In a micro linear servo this part turns a screw's rotation into the pushrod's stroke. Heights are from the screw's axis.

- Steel screw, M1 × 0.25 right hand, about 19,100 rpm, unlubricated.
- Stroke 9.1 mm in a slot 15.9 mm long and 1.0 mm wide, cut through a roof between +1.05 and +1.5 mm. Keep at least 1 mm from the slot's ends. The slot must stop the part turning.
- Below the roof the channel is 2.86 mm wide at the top and 3.0 mm at the board, 3.0 mm below the axis.
- Pushrods of 0.4, 0.5 and 0.6 mm wire attach above the roof, centred at +2.45 mm. Force 0.78 N rated, 1.8 N at stall.
- A bronze wiper, 0.08 mm thick and 2.0 mm wide, is carried flat at −1.9 mm. Its two 0.6 mm holes lie 0.65 mm in front of the middle and 0.95 mm behind it. Its two fingers fold back beneath them, with 1.2 mm between the fingers for whatever holds the wiper and for the tool that fixes it.
- Volume: 100,000 a year.

The thread runs dry on steel and also carries the tilt of a rod 2.45 mm above it, so the part is moulded in acetal and made nearly as long as the slot allows. At 4.5 mm it keeps 1.15 mm from each end and has nearly 18 turns of thread, tapped after moulding.

The section steps upward. A foot 2.7 mm wide carries the wiper, a 2.0 mm body leaves 0.5 mm of wall beside the thread, and a 0.8 mm tab runs in the slot with 0.1 mm on each side. The tab rises to +3.4 mm.

It has three holes, 0.5, 0.6 and 0.7 mm, each 0.1 mm over its wire and 1.3 mm apart. About 0.6 mm of material remains around the largest, so 1.8 N shears it at 1.8 / (2 × 0.6 × 0.8) = 1.9 MPa.

Two 0.5 mm studs under the foot pass through the wiper's holes and are heat-staked to 1.0 mm heads, which saves separate fasteners.

CAD program (build123d, mm):

```python
"""Slider. About the screw's axis. Before staking, the two studs under the foot are straight."""

from build123d import *

ON_BASE = (Align.CENTER, Align.CENTER, Align.MIN)
LEAD_IN = 0.1
SCREW_H = 3.0
EDGE_R = 0.15
THREAD_D = 1
SLIDER_L, TAB_T, TAB_H, TAB_R = 4.5, 0.8, 6.4, 0.9
FOOT_W, FOOT_BOTTOM, FOOT_TOP = 2.7, 1.1, 2.1
BODY_W, BODY_TOP, SLIDER_BLEND = 2.0, 3.85, 0.12
ROD_HOLES, ROD_PITCH, ROD_H = (0.5, 0.6, 0.7), 1.3, 5.45  # for pushrod wire of 0.4 to 0.6
STUDS = (-0.65, 0.95)  # along the slider
STUD_D, STUD_HEAD_D, STUD_HEAD_H = 0.5, 1.0, 0.2  # the staking tip reaches them between the wiper's fingers
WIPER_T = 0.08


def across(y):
    """The plane across the servo at y: sketch x is x, sketch y is height, and its normal points to the front."""
    return Plane.XZ.offset(-y)


def near(corners, *points):
    """The corner or edge nearest to each point."""
    return [corners.sort_by_distance(point)[0] for point in points]


staked = True

bottom, foot_top, body_top, top = (h - SCREW_H for h in (FOOT_BOTTOM, FOOT_TOP, BODY_TOP, TAB_H))
with BuildPart() as slider:
    with BuildSketch(Plane.XZ) as section:
        with Locations((0, bottom)):
            for width, level in ((FOOT_W, foot_top), (BODY_W, body_top), (TAB_T, top)):
                Rectangle(width, level - bottom, align=(Align.CENTER, Align.MIN))
        for width, level, radius in ((FOOT_W, foot_top, 0.2), (BODY_W, foot_top, SLIDER_BLEND), (BODY_W, body_top, 0.45), (TAB_T, body_top, SLIDER_BLEND)):
            fillet(near(section.vertices(), (-width / 2, level), (width / 2, level)), radius)
    extrude(amount=SLIDER_L / 2, both=True)
    fillet(slider.edges().filter_by(Axis.X).group_by(Axis.Z)[-1], TAB_R)
    fillet([e for e in slider.edges() if abs(e.center().Y) > 1 and e.center().Z > bottom + 0.1 and abs(e.center().X) > 0.1], EDGE_R)
    with Locations(across(-SLIDER_L / 2)):
        CounterSinkHole(THREAD_D / 2, THREAD_D / 2 + LEAD_IN, counter_sink_angle=90)
    for k, diameter in enumerate(ROD_HOLES):
        with Locations(Plane.YZ * Pos((k - 1) * ROD_PITCH, ROD_H - SCREW_H)):
            Hole(diameter / 2)
    stud_l = WIPER_T + (0 if staked else STUD_HEAD_H * (STUD_HEAD_D / STUD_D) ** 2)
    with Locations(*[(0, y, bottom - stud_l) for y in STUDS]):
        Cylinder(STUD_D / 2, stud_l, align=ON_BASE)
        if staked:
            Cylinder(STUD_HEAD_D / 2, STUD_HEAD_H, align=(Align.CENTER, Align.CENTER, Align.MAX))

result = slider.part
```
